This tube links the room-temperature flange of a cryopump's cold head to a copper station at 77 K, and guides the sliding displacer. The station lifts only about 10 W, so every watt conducted counts.

Heights are from the tube's lower end.

- Station: copper socket, 40.1 mm bore, enclosing 0 to 8 mm. Below zero its bore is 38.3 mm.
- Warm flange: 304L. It rests on the tube at 149 mm. Its 42.1 mm bore runs up to 157.5 mm and ends there in a 1.45 mm weld lip.
- Displacer and cap: 37.8 mm, entering from above. Their PTFE rings, backed by O-rings and up to 39 mm when free, run on a 38 mm bore between 89 and 144 mm, dry, for 8,000 hours.

Both joints are permanent and helium tight. Outside is vacuum. Inside is helium at up to 27.6 bar, or 39 bar if it warms while trapped. Keep within 48 mm diameter. Yearly need: 300.

Heat wants a thin wall and pressure a thick one. In 304L, 1 mm serves both. Between socket and collar the tube is 138 mm long with a section of 122 mm², so it leaks about 2.7 W/mm × 122 / 138 = 2.4 W. Twice the wall would take nearly half the station's cooling. At 39 bar the hoop stress is 3.9 × 19.5 / 1 = 76 MPa, against a yield of about 170.

It is turned from 45 × 4 mm tube, which leaves enough for a 44 mm collar. The flange rests on this collar, which sets its height for welding. Above it the tube is 42 mm outside and ends flush with the flange's weld lip.

The lower end is vacuum brazed into the copper with 0.05 mm of gap all round. The bore is honed to 38 mm afterwards, so the rings run on a true surface, and the hone runs out into the station's wider bore.

At the top the bore opens to 39.6 mm at 15° over 3 mm, which closes the rings as they enter.

The part in FreeCAD (millimetres):

```python
"""First cylinder."""

import FreeCAD as App
import Part
from FreeCAD import Vector

NECK_TOP = 341
BASE_Z = 360
STEM_FLANGE_T = 7
GALLERY_H = 1.5
STEM_Z = BASE_Z - STEM_FLANGE_T
BORE_1 = 38
TUBE_1 = 40
MOUTH_D, COLLAR_D, COLLAR_H = 42, 44, 3  # the warm flange rests on the cylinder's collar
LEAD_IN_D, LEAD_IN_L = 39.6, 3  # closes the piston rings at 15 degrees
STATION_1_Z = 160
STATION_1_FLOOR = 10
SLEEVE_L = 24
DISPLACER_1_Z = STATION_1_Z + STATION_1_FLOOR
COLLAR_Z = NECK_TOP + 2
CYLINDER_1_Z = DISPLACER_1_Z + SLEEVE_L
CYLINDER_1_L = STEM_Z - GALLERY_H - CYLINDER_1_Z


def steps(z, *rows):
    """Corners (diameter, z) of a turned outline that starts at z. A row: diameter, z of its end, chamfer at its start, at its end."""
    corners = []
    for d, end, *chamfers in rows:
        first, last = chamfers or (0, 0)
        corners += [(d - 2 * first, z)] * bool(first) + [(d, z + abs(first)), (d, end - abs(last))] + [(d - 2 * last, end)] * bool(last)
        z = end
    return corners


CYLINDER_1 = {"outside": steps(0, (TUBE_1, COLLAR_Z - COLLAR_H - CYLINDER_1_Z), (COLLAR_D, COLLAR_Z - CYLINDER_1_Z, 1.5, 0), (MOUTH_D, CYLINDER_1_L)),
              "inside": steps(0, (BORE_1, CYLINDER_1_L - LEAD_IN_L)) + [(LEAD_IN_D, CYLINDER_1_L)]}


def turned(outside, inside):
    points = [Vector(d / 2, 0, z) for d, z in outside + inside[::-1]]
    profile = Part.Face(Part.makePolygon(points + points[:1]))
    return profile.revolve(Vector(0, 0, 0), Vector(0, 0, 1), 360)


result = turned(**CYLINDER_1)
Part.show(result)
```
